A 20 A breaker senses overload by a strip that its own current heats and bends. Datum: the face of the copper head that carries the strip, at the head's lower edge; X toward the load end, Y toward the door, in mm.

- Head: flat and 11 wide, from Y 0 to 7.5. A screw tilts it for calibration.
- The free end pushes a hook that lies 0.1 beyond the strip's +X face, between Y -35.3 and -30.7.
- The latch frees at an estimated 1.25 of tip travel. It must hold at 20 A in 40 °C air and trip at 27 A.
- A flexible braid brings the current to the free end.
- A steel yoke stands round the strip, with 10.4 between its legs. The case floor is at Y -37.5.
- The tip has 7.8 of travel before it meets a wall, and a 10 kA fault must not drive it there.
- 456,000 a year.

The strip has to turn a small difference in current into usable travel, so it takes nearly all the height there is: 42 mm, of which 6.5 is brazed to the head and 35.5 bends. It is a plain rectangle, sheared without scrap from bimetal slit to width.

Current flows through the strip itself. Over 34 mm of a 9.5 × 1.1 mm section its resistance is 0.7 × 10⁻⁶ × 0.034 / (10.45 × 10⁻⁶) = 2.3 mΩ, which gives 0.9 W at 20 A. The tip moves 20 × 10⁻⁶ × 35.5² / 1.1 = 0.023 mm per kelvin.

I estimate 1.1 mm at 20 A in 40 °C air and 1.4 mm at 27 A, still to be tested. The latch point lies between them with 0.15 mm either way, so every breaker needs its calibration screw.

A 10 kA fault may heat the strip by about 320 K. From cold that moves the tip 7.3 mm, inside its 7.8. On top of the 1.1 mm at full load it could reach the wall, so this must be tested. The width leaves 0.45 mm to each leg of the yoke.

The model, in build123d:

```python
"""Bimetal. Strip of 0.7 microhm metre that deflects 20 millionths a kelvin, toward the hook. Its tip moves 0.8 at 20 A (1.1 in air of 40 C)
and 1.4 at 27 A, and frees the latch at 1.25. A fault of 10 kA heats it by 320 K; the hook gives way to all of those 7.3 with 1.2 N.
The origin is a point under the breaker's handle: the brief's datum lies at X 30.1, Y 9.5, and the axes point the same way."""

from build123d import *

BIMETAL_X, BIMETAL_THICK, BIMETAL_WIDTH, BIMETAL_YS = 29, 1.1, 9.5, (-26, 16)


def patch(x0, x1, y0, y1, z=0):
    with BuildSketch(Plane.XY.offset(z)) as sketch:
        with Locations(((x0 + x1) / 2, (y0 + y1) / 2)):
            Rectangle(abs(x1 - x0), abs(y1 - y0))
    return sketch.sketch


with BuildPart() as part:
    extrude(patch(BIMETAL_X, BIMETAL_X + BIMETAL_THICK, *BIMETAL_YS), BIMETAL_WIDTH / 2, both=True)

result = part.part
```
